This cover closes the upper front of a warehouse robot and frames its control panel; 100 are needed a year. From the robot's middle and the floor, neighbouring covers begin 316 mm to each side, and their surface must carry on: 845 mm ahead at a height of 210 mm, leaning in 1.5° up to 325 mm, then at 45° to the top at 375 mm, with both bends rounded to 7 mm. A steel ring at 372 mm has M5 threads at ±295 mm, 740 mm ahead, and stays stand inside the lower edge at ±280 mm. The panel plate, 420 × 163 mm, slopes at 49° from a line 844 mm ahead and 246 mm high, with M4 screws into steel behind at ±202 mm, 9 and 158 mm up the slope. The devices behind it reach from 181 mm on the robot's right to 198 mm on its left, and from 7 to 157 mm up the slope. Two sensor leads come down 717 mm ahead, and the lift's rim is at 695 mm.

At 100 a year a vacuum-forming mould is the tool that pays, so the cover is 3 mm ABS, formed, routed, drilled and painted. Everything must leave the mould in one direction. The front leans by 1.5°, and the panel's recess opens upward and forward, with sides that flare by 47°.

The recess is 424 mm wide at its floor, which leaves 2 mm beside the panel plate. A routed window passes the panel's devices, and a margin stays round it for the plate to lie on. The four panel screws only pass through 4.5 mm holes, so the steel behind carries the hand's push.

The cover ends 2 mm short of each neighbour and 15 mm from the lift's rim. A notch 30 mm wide and 14 mm deep in that rear edge lets the leads through. Two M5 screws hold the top.

The model, in CadQuery:

```python
"""Front cover."""

import math
import cadquery as cq

CLEAR = {3: 3.4, 4: 4.5, 5: 5.5, 6: 6.6, 8: 9, 10: 11, 12: 13.5}  # clearance holes
BODY_L = 1690
SEAM_X, SEAM = 315, 2
SHELL = 3
COVER_Z, CREASE_Z, TOP_Z, CREASE_R = 210, 325, 375, 7
COVER_DRAFT = 1.5
COVER_IN_Y = 710
COVER_SCREW_Y, SEAM_SCREW = 740, 20
PANEL_Y, PANEL_Z, PANEL_SLOPE, RECESS_W, RECESS_FLARE, RECESS_R = -844, 246, 49, 424, 47, 5
PANEL_SCREWS = [(u, v) for u in (-202, 202) for v in (9, 158)]
PANEL_WINDOW = [(-186, 6.5), (190, 6.5), (199.5, 18), (199.5, 148), (190, 161), (-186, 161)]
CABLE_NOTCH = (30, 14)
PAIR = (1, -1)
LEFT = (1, 0, 0)
SLOPE = math.radians(PANEL_SLOPE)
PANEL = cq.Plane(origin=(0, PANEL_Y, PANEL_Z), xDir=LEFT, normal=(0, -math.sin(SLOPE), math.cos(SLOPE)))
COVER_SCREWS = [(s * (SEAM_X - SEAM_SCREW), -COVER_SCREW_Y) for s in PAIR]


def cover_body(inset=0):
    """The front of the robot's upper covers as one solid; with inset, the room under it."""
    below, half_length, back = 30, 400, -600
    draft = math.tan(math.radians(COVER_DRAFT))
    crease = CREASE_Z - inset * math.tan(math.radians((45 - COVER_DRAFT) / 2))
    top = TOP_Z - inset
    front = -BODY_L / 2 + inset
    crease_y = front + (crease - COVER_Z) * draft
    body = (
        cq.Workplane("YZ")
        .polyline([
            (front - below * draft, COVER_Z - below),
            (crease_y, crease),
            (crease_y + top - crease, top),
            (back, top),
            (back, COVER_Z - below),
        ])
        .close()
        .extrude(half_length, both=True)
    )
    body = (
        body.edges("|X")
        .filter(lambda e: e.Center().z > crease - 1 and e.Center().y < -COVER_IN_Y)
        .fillet(CREASE_R - inset)
    )

    half, deep = RECESS_W / 2 + inset * math.tan(math.radians((90 - RECESS_FLARE) / 2)), 70
    flare = half + (deep + inset) * math.tan(math.radians(RECESS_FLARE))
    across = cq.Plane(origin=PANEL.toWorldCoords((0, -30, 0)), xDir=LEFT, normal=PANEL.yDir * -1)
    recess = (
        cq.Workplane(across)
        .polyline([(-half, -inset), (half, -inset), (flare, deep), (-flare, deep)])
        .close()
        .extrude(-240)
    )
    # the rim of the recess, without the inner corners along its floor
    rim = cq.selectors.BoxSelector(
        (-flare, -BODY_L, COVER_Z), (flare, -COVER_IN_Y, TOP_Z + 1), boundingbox=True
    ) - cq.selectors.ParallelDirSelector(PANEL.yDir)
    return body.cut(recess).edges(rim).fillet(RECESS_R - inset)


FAR = BODY_L

zone = (
    cq.Workplane("XY")
    .box(2 * SEAM_X - SEAM, FAR - COVER_IN_Y, FAR - COVER_Z, centered=(True, False, False))
    .translate((0, -FAR, COVER_Z))
)
cover_screws = (
    cq.Workplane("XY", origin=(0, 0, TOP_Z))
    .pushPoints(COVER_SCREWS)
    .circle(CLEAR[5] / 2)
    .extrude(2 * SHELL, both=True)
)

# The window behind the panel plate, as the router sees it from above.
panel_window = (
    cq.Workplane("XY", origin=(0, 0, PANEL_Z - 10))
    .polyline([(u, PANEL_Y + v * math.cos(SLOPE)) for u, v in PANEL_WINDOW])
    .close()
    .extrude(TOP_Z)
    .edges("|Z")
    .fillet(4)
)
panel_screws = (
    cq.Workplane(PANEL)
    .pushPoints(PANEL_SCREWS)
    .circle(CLEAR[4] / 2)
    .extrude(SHELL + 1, both=True)
)

# For the two sensor leads.
cable_notch = (
    cq.Workplane("XY", origin=(0, -COVER_IN_Y, TOP_Z))
    .rect(CABLE_NOTCH[0], 2 * CABLE_NOTCH[1])
    .extrude(-2 * SHELL)
    .edges("|Z")
    .fillet(4)
)

result = (
    cover_body()
    .cut(cover_body(SHELL))
    .intersect(zone)
    .cut(cover_screws)
    .cut(panel_window)
    .cut(panel_screws)
    .cut(cable_notch)
)
```
